Design the outer skin of the left-hand battery pack of a drone. Datum: the middle of the pack's open inner side; x points outward, y along the pack, z up; sizes in mm.

1. It surrounds a cell stack 94 × 208 × 88 (x, y, z) centred at x = 65, with its four long edges rounded to 3. The cells swell: leave 8 above and below, and 5 at their edges.
2. Moulded ends close it at y = ±102, flush outside. They are 122 wide and 110 high, with the two outer long edges rounded to 24. Their spigots are made to suit the skin.
3. A separate back closes the inner side.
4. A runner hangs below on four M3 fixings at x = 26 and 88, y = ±45. They hold up to 250 N together, and nothing may stand up under the cells.
5. A snap-in vent for a 10 mm hole sits on top at (27, −80).
6. Outdoors, handled daily; 100 a year.

A skin that is open on one side and at both ends is a plain U, so it can be made from one flat blank. I use 1 mm 5052-H32, which takes bending well, cut by laser and rolled to the 24 mm radius at its two outer edges. At a hundred a year that avoids a mould, and paint protects it.

Inside, the U is 108 high, which leaves 10 above and below the cells. At the rounded edges about 5 remains. The skin is 204 long and ends where the moulded ends begin.

The runner's four holes are 3 mm, for clinch studs whose heads press flush into the floor, so the cells lie over a smooth face. Each stud carries about 63 N of the 250. The vent's hole is cut in the same flat blank, which gives this shell its hand.

The part in CadQuery (millimetres):

```python
"""Left pack shell."""

import cadquery as cq

SIDES = (1, -1)
STUD_HOLE = 3
PANEL_T = 1
PACK_W = 122
PACK_L = 224
PACK_H = 110
PACK_R = 24
PACK_END = 10
PACK_VENT, PACK_VENT_D = (27, 80), 10
RUNNER_Y = 45
RUNNER_STUDS = (26, 88)


def cross_bores(points, z, d, length):
    """Upright holes that reach equally far to both sides of z."""
    return (
        cq.Workplane("XY", origin=(0, 0, z))
        .pushPoints(points)
        .circle(d / 2)
        .extrude(length / 2, both=True)
    )


def pack_block(half_length, inset=0.0):
    """A pack's rounded section, drawn out equally far to both sides."""
    return (
        cq.Workplane("XZ")
        .rect(PACK_W - inset, PACK_H - 2 * inset, centered=(False, True))
        .extrude(half_length, both=True)
        .edges("|Y and >X")
        .fillet(PACK_R - inset)
    )


def make_right_pack_shell():
    """The runner's studs lie flush with its floor, so that nothing stands up under the cells."""
    studs = [(x, side * RUNNER_Y) for side in SIDES for x in RUNNER_STUDS]
    return (
        pack_block(PACK_L / 2 - PACK_END)
        .cut(pack_block(PACK_L, PANEL_T))
        .cut(cross_bores(studs, -PACK_H / 2, STUD_HOLE, 4))
        .cut(cross_bores([PACK_VENT], PACK_H / 2, PACK_VENT_D, 4))
    )


result = make_right_pack_shell().mirror("XZ")
```
